Design the shaft of a tiny outrunner motor: four to a drone, 6,000 a year. The rotor must come out for cleaning without a press. Heights are from the motor's mounting face, up positive.

- Two ball bearings with a 1.5 mm bore, at 0 to 1.2 and 5.0 to 6.2 mm; their inner rings are 2.3 mm across.
- Bell: a 2.0 mm bore from 7.2 to 8.9 mm, fixed for good.
- Propeller: a 1.5 mm push-on bore, 3.2 mm deep, its underside at 8.9 mm.
- Below the lower bearing come a 0.4 mm shim and a 0.3 mm E-clip for a 1.2 mm groove, in a 3.5 mm hole through a 2 mm plate. Nothing may stand out below the plate.
- Thrust pulls upward with 0.93 N; torque peaks at 4.8 mN m.
- Grass, damp and sand.

Damp and a running fit together point to a stainless steel that hardens, so I use 420: turned, hardened, then ground on journal and seat.

The journal is 1.494 mm, so it slides through both bearings by hand. Above them it steps up to 2.02 mm. That shoulder rests on the upper bearing's inner ring, and the same diameter is pressed 0.02 mm tight into the bell. Below, a 1.2 mm groove takes the clip. With the shim it leaves 0.05 mm of float and carries the propeller's upward pull. The clip comes off sideways, for which the 3.5 mm hole has no room, so first unscrew the motor from the plate. Then take the clip off and the rotor slides out.

The groove is 0.5 mm wide for a 0.3 mm clip, the width of the blade that cuts it.

The top is a 1.5 mm stub, 3 mm long, for the propeller. A smooth stub of 1.5 mm in a 1.5 mm bore has no sure grip: the propeller can slip or fly off. So the stub has a straight knurl, 2.2 mm long and 1.55 mm across its crests, rolled before hardening. Its 16 crests bite 0.025 mm into the plastic hub and pass on peak torque with 4.8 / (0.75 x 16 x 2.2 x 0.025) = 7 MPa on their flanks. Against the thrust, at a friction of 0.2, a squeeze of 0.93 / (0.2 x 16 x 0.13 x 2.2) = 1 MPa on the crests is enough. The last 0.4 mm of the stub stays plain, to start the propeller straight. At the knurl's root, 1.38 mm across, peak torque shears the stub with only 16 x 4.8 / (π x 1.38³) = 9 MPa. The lower end stops 1.6 mm below the mounting face, inside the plate.

The part in CadQuery (millimetres):

```python
"""Shaft."""

import cadquery as cq

TUBE_TOP = 6.2
PRESS = 0.02
BELL_TOP = 8.9
SHAFT_D, SHAFT_SEAT_D, SHAFT_END, SHAFT_TOP = 1.5, 2.0, -1.6, 11.9
JOURNAL_D = 1.494  # slides through the bearings by hand; shoulder, shim and clip hold the rotor
SHIM_T, END_FLOAT, CLIP_T, GROOVE_D = 0.4, 0.05, 0.3, 1.2  # DIN 6799 1.2
GROOVE_W = 0.5  # the narrowest blade; the shim covers what the clip leaves
GROOVE_Z = -SHIM_T - END_FLOAT - CLIP_T
KNURL_D, KNURL_ROOT_D, KNURL_L, KNURL_TEETH = 1.55, 1.38, 2.2, 16  # straight knurl that the propeller is pushed over
KNURL_Z = (BELL_TOP + SHAFT_TOP - KNURL_L) / 2


def turned(profile):
    """A half section (radius, z), standing in the XZ plane to be revolved."""
    return cq.Workplane("XZ").polyline(profile).close()


journal, seat, stub, groove, crest = JOURNAL_D / 2, (SHAFT_SEAT_D + PRESS) / 2, SHAFT_D / 2, GROOVE_D / 2, KNURL_D / 2
shaft = turned([
    (0, SHAFT_END), (journal - 0.1, SHAFT_END), (journal, SHAFT_END + 0.1), (journal, GROOVE_Z), (groove, GROOVE_Z),
    (groove, GROOVE_Z + GROOVE_W), (journal, GROOVE_Z + GROOVE_W), (journal, TUBE_TOP), (seat, TUBE_TOP), (seat, BELL_TOP - 0.1), (seat - 0.1, BELL_TOP),
    (stub, BELL_TOP), (stub, KNURL_Z), (crest, KNURL_Z), (crest, KNURL_Z + KNURL_L), (stub, KNURL_Z + KNURL_L),
    (stub, SHAFT_TOP - 0.2), (stub - 0.2, SHAFT_TOP), (0, SHAFT_TOP),
]).revolve(360, (0, 0, 0), (0, 1, 0))

# V grooves between the knurl's crests
grooves = (
    cq.Workplane("XY", origin=(0, 0, KNURL_Z))
    .polarArray(crest, 0, 360, KNURL_TEETH)
    .polygon(4, KNURL_D - KNURL_ROOT_D)
    .extrude(KNURL_L)
)

result = shaft.cut(grooves)
```
